- Pivot of one of the two hinges that carry a 13 kg centrifuge lid.
- It runs through a row of four curled steel knuckles, two on the lid and two on the cabinet in turn. Each is 15.6 mm long with a bore of 6.3 mm; the row is 63.6 mm long.
- The lid swings 70 degrees, many times a day. The pin must not wander out, but must come out for service.
- Behind the row, the rear faces of cabinet and lid stand 5.1 mm from the pin's axis. Past each end of the row 10 mm is free; past the outer end, toward the cabinet's side, nothing stands in the way of drawing the pin right out.
- Worst load: someone pushes the open lid back with 80 N at its edge. The gas springs' stops then lever about 345 N onto each hinge, across the pin.
- Room air, with now and then a splash of water or ethanol.
- 600 a year.

A plain pin with a removable clip at each end does all that is asked. I turn it from 303 stainless, which cuts freely and doesn't rust when splashed.

At 6 mm it has 0.3 mm of play in the knuckles, so curled bores that aren't quite in line still let it through. If one section took the whole 345 N, the shear would be 345 / 28.3 = 12 MPa. Bending across one 16 mm knuckle gives 345 x 16 / 4 / 21.2 = 65 MPa, also far below what this steel bears.

The grooves for the E-clips are 4 mm across and start 32 mm from the middle, 0.2 mm beyond the knuckles. So the hinge's load never crosses the thinner section. The clips measure 9 mm and pass the walls behind with 0.6 mm to spare, where a riveted head or a larger clip could scrape.

The pin is 70 mm long, which leaves 2.25 mm of solid metal outside each groove. Both ends have a 0.5 mm chamfer to find the next knuckle.

The part in OpenSCAD (millimetres):

```openscad
// Hinge pin.

$fn = 96;

LEAF_W = 64;
HINGE_PIN = 6;

CLIP_Z = LEAF_W / 2;
CLIP_GROOVE = [4, 0.75];  // for E-clips DIN 6799 4
PIN_END = CLIP_Z + 3;
CHAMFER = 0.5;
eps = 0.01;

module rod(d, z0, z1) {
    translate([0, 0, z0])
        cylinder(d = d, h = z1 - z0);
}

module tube(outer, inner, z0, z1) {
    difference() {
        rod(outer, z0, z1);
        rod(inner, z0 - eps, z1 + eps);
    }
}

difference() {
    // pin with chamfered ends
    hull() {
        rod(HINGE_PIN, -PIN_END + CHAMFER, PIN_END - CHAMFER);
        rod(HINGE_PIN - 2 * CHAMFER, -PIN_END, PIN_END);
    }

    // clip groove at each end
    for (side = [0, 1])
        mirror([0, 0, side])
            tube(HINGE_PIN + 1, CLIP_GROOVE[0], CLIP_Z, CLIP_Z + CLIP_GROOVE[1]);
}
```
